Along the back of a hand-held charging connector runs an open channel with the latch in it. A cover has to close it. Millimetres from the flange's front centre: x forward, y left, z up.

- Handle, PC-ABS: edge at z=27 from x=−5.7 to −72, then curving through (−121, 21.5), (−160, 6.3) and (−200, −15.3), then up toward (−212, −12), given as x, z. The channel is 33 wide in front and 16 at x=−138.
- Flange: two 2.2×9.5 screws at y=±11, z=29.3 reach back to x=−11.4. The latch's neck, 10 wide, moves between them.
- Latch button: 14 wide, x=−111 to −70; tilts 5° about the pivot.
- Pivot: 3×28, across x=−42, z=24, in slots 3.15 wide and open at the top. The latch's spring pushes it up; the cover must keep it in.
- Rain enters, and must drain at the tail.
- 1.5 m drops, −30 to +50 °C.
- 20,000 a year.

I bond the cover to the handle and use the handle's own plastic, PC-ABS, so that both sides of the bond expand alike. The cover is a moulded shell 2 mm thick, and its edge follows the handle's.

Two ribs hold the pivot. They are 2.2 mm wide, so they enter the 3.15 mm slots, and they end 0.1 mm above the pin. Without them the spring could lift it out.

The button's opening is 42.6 × 15 mm. That leaves 0.5 mm at each side and 0.8 mm at each end, because the tilt carries the button's rear edge back by about 0.5 mm.

In a drop, glue alone might peel at the front, so two solid corners there take the screws. They stand 16 mm apart and leave the latch's neck 3 mm a side. The screw holes run along the handle, across the mould's opening, and need a slide.

The channel is wet anyway, so I don't seal it. A 3 mm hole at the tail lets the water out, but not to the last drop: with the connector level, the hole's outer rim lies about 3 mm above the channel's lowest point, at x=−204. A small puddle stays there, where it touches only plastic.

The part in CadQuery (millimetres):

```python
"""Spine cover."""

from math import cos, radians, sin, tan
import cadquery as cq

DRAFT = 1
PILOT_DEEP = 8.5
STATIONS = [  # point on the back, point on the belly, half width
    ((-5.7, 34), (-5.7, -32.5), 32), ((-28, 34), (-28, -32), 31), ((-52, 33.8), (-50, -31), 29), ((-74, 33), (-70, -27), 26),
    ((-94, 31), (-87, -20.5), 22.5), ((-112, 28.3), (-103, -12.5), 19.3), ((-130, 24), (-117, -10.5), 17.3),
    ((-148, 17.5), (-131, -17), 17), ((-171, 6.5), (-151, -31), 19.5), ((-196, -7.5), (-172, -48), 22.8)]
DECK = [(0, 27), (-72, 27), (-121, 21.5), (-160, 6.3), (-200, -15.3), (-212, -12)]  # a line, then arcs
COVER_T = 2
COVER_PROUD = 0.6
FRONT = STATIONS[0][0][0]
TAIL = cq.Location(cq.Vector(-206, 0, -43), cq.Vector(0, 1, 0), -120)  # z runs out along the cable
TAIL_R = 25
DRAIN_X = -204.5
PIVOT_X = -42
PIVOT_Z = 24
PIVOT_D = 3
KEEPERS = [(PIVOT_X, -10.5), (PIVOT_X, 10.5)]  # the cover's ribs over the pivot
LATCH_W = 14
BUTTON_FRONT = -28
BUTTON_BACK = -69
COVER_SCREWS = [(-11, 29.3), (11, 29.3)]


def point(frame, *xyz):
    return (frame * cq.Location(cq.Vector(*xyz))).toTuple()[0]


def pilots(places, plane, origin, depth, d):
    """Holes for tapping screws."""
    d += 0.1
    hole = cq.Solid.makeCone(d / 2, d / 2 - depth * tan(radians(0.6)), depth, cq.Vector(0, 0, 0), cq.Vector(0, 0, -1))
    return cq.Workplane(plane, origin=origin).pushPoints(places).eachpoint(lambda loc: hole.moved(loc), True)


def pads(places, w, h, z0, z1, taper):
    """Rectangular posts, w by h at z0; a negative taper widens them toward z1."""
    length = z1 - z0
    shrink = 2 * length * tan(radians(taper))
    pad = cq.Workplane("XY").rect(w, h).workplane(offset=length).rect(w - shrink, h - shrink).loft(combine=False).val()
    return cq.Workplane("XY", origin=(0, 0, z0)).pushPoints(places).eachpoint(lambda loc: pad.moved(loc), True)


def oval(station, inset):
    (x0, z0), (x1, z1), half = station
    across = cq.Vector(x0 - x1, 0, z0 - z1)
    plane = cq.Plane(
        origin=((x0 + x1) / 2, 0, (z0 + z1) / 2),
        xDir=(-across.x, 0, -across.z),
        normal=(across.z, 0, -across.x),
    )
    points = [
        ((across.Length / 2 - inset) * cos(radians(a)), (half - inset) * sin(radians(a)))
        for a in range(170, 530, 20)
    ]
    return cq.Workplane(plane).spline(points, periodic=True, parameters=list(range(19)), makeWire=True).val()


def tail_station(r):
    back, belly = point(TAIL, r, 0, 0), point(TAIL, -r, 0, 0)
    return (back[0], back[2]), (belly[0], belly[2]), r


def grip(inset=0):
    """The outer form that handle and spine cover share."""
    sections = [oval(station, inset) for station in STATIONS + [tail_station(TAIL_R)]]
    return cq.Workplane(obj=cq.Solid.makeLoft(sections))


def over_deck():
    """All that lies over the seam between handle and spine cover."""
    seam = cq.Workplane("XZ").moveTo(*DECK[0]).lineTo(*DECK[1])
    for end in DECK[2:]:
        seam = seam.tangentArcPoint(end, relative=False)
    return seam.lineTo(DECK[-1][0] - 5, 60).lineTo(0, 60).close().extrude(45, both=True)


def cover_room():
    return (
        grip(COVER_T)
        .translate((0, 0, COVER_PROUD))
        .cut(pads([(FRONT, s * 19) for s in (-1, 1)], 20, 22, 20, 40, -DRAFT))  # screw bosses
        .cut(pads(KEEPERS, 2.2, 5, 20, 40, -0.6))
    )


keepers = (
    cq.Workplane("XY", origin=(0, 0, PIVOT_Z + PIVOT_D / 2 + 0.1))
    .pushPoints(KEEPERS)
    .rect(2.2, 5)
    .extrude(DECK[0][1] - (PIVOT_Z + PIVOT_D / 2 + 0.1))
)
button = (
    cq.Workplane("XY", origin=(PIVOT_X + (BUTTON_FRONT + BUTTON_BACK) / 2, 0, 20))
    .rect(BUTTON_FRONT - BUTTON_BACK + 1.6, LATCH_W + 1)
    .extrude(20)
    .edges("|Z")
    .fillet(1)
)
drain = cq.Workplane("XY", origin=(DRAIN_X, 0, -20)).circle(3 / 2).extrude(20)

result = (
    grip()
    .translate((0, 0, COVER_PROUD))
    .intersect(over_deck())
    .cut(cover_room())
    .union(keepers)
    .cut(button)
    .cut(drain)  # drains the latch's channel
    .cut(pilots(COVER_SCREWS, "YZ", (FRONT, 0, 0), PILOT_DEEP, 1.7))
)
```
